Five small catches are to hold a turning snow chute down on its fixed outlet, while letting it swing ±95°.

Heights are from the top of the chute's flange, radii from its axis. The fixed outlet is a tube of 90 mm radius with a ring on top, which reaches out to 101 mm; the ring's underside is at −9.5. The turning part is a stack of flange and gear, 10 mm thick, whose flat underside is at −10. It begins at 101.3 mm radius and has a 6.6 mm hole at 111 mm for each catch. A fixed pinion comes in to 120 mm radius, and a motor bracket lies below −28.

If somebody pulls at the chute's top with 200 N, one catch sees about 300 N. The rubbing faces get wet, icy and never greased. Yearly need: 150.

The catch rides under the fixed ring and rubs on it, so I make it of acetal, which slides dry and doesn't corrode. It is flat, so the laser cuts it from 6 mm sheet without a tool.

It is a piece of a ring, 40 mm wide, from 94 to 119 mm radius. Inside, it overlaps the fixed ring by 7 mm and clears the tube by 4 mm. Outside, it passes the pinion by 1 mm. Bolted flat under the gear, it leaves 0.5 mm below the ring, so the chute turns freely but can't lift far.

The hole is 6.6 mm, for an M6 bolt. A pull of 300 N acts some 13.5 mm inside the bolt: 4 N m over the 33 x 6 mm beside the hole gives 20 MPa, well within acetal's strength. The catch's underside is at −16, which leaves 12 mm over the bracket for a nut and the bolt's end.

The part in build123d (millimetres):

```python
"""Keeper: one catch, drawn about the chute's axis. Its mid-thickness is at z = 0 here, which is 13 mm below the top of the chute's flange."""

from build123d import *

CLEAR = {3: 3.4, 4: 4.5, 5: 5.5, 6: 6.6, 8: 9, 10: 11, 12: 13}  # clearance holes
OUTLET_D = 180
FLANGE_D = 262
KEEPER_T = 6
KEEPER_R = 111


def window(x0, x1, y0, y1, r=0, mode=Mode.ADD):
    """In a sketch: a rectangle between these edges."""
    with Locations(((x0 + x1) / 2, (y0 + y1) / 2)):
        RectangleRounded(abs(x1 - x0), abs(y1 - y0), r, mode=mode) if r else Rectangle(abs(x1 - x0), abs(y1 - y0), mode=mode)


with BuildPart() as keeper:
    with BuildSketch():
        Circle(KEEPER_R + 8)
        Circle(OUTLET_D / 2 + 4, mode=Mode.SUBTRACT)
        window(0, FLANGE_D, -20, 20, mode=Mode.INTERSECT)
        with Locations((KEEPER_R, 0)):
            Circle(CLEAR[6] / 2, mode=Mode.SUBTRACT)
    extrude(amount=KEEPER_T / 2, both=True)

result = keeper.part
```
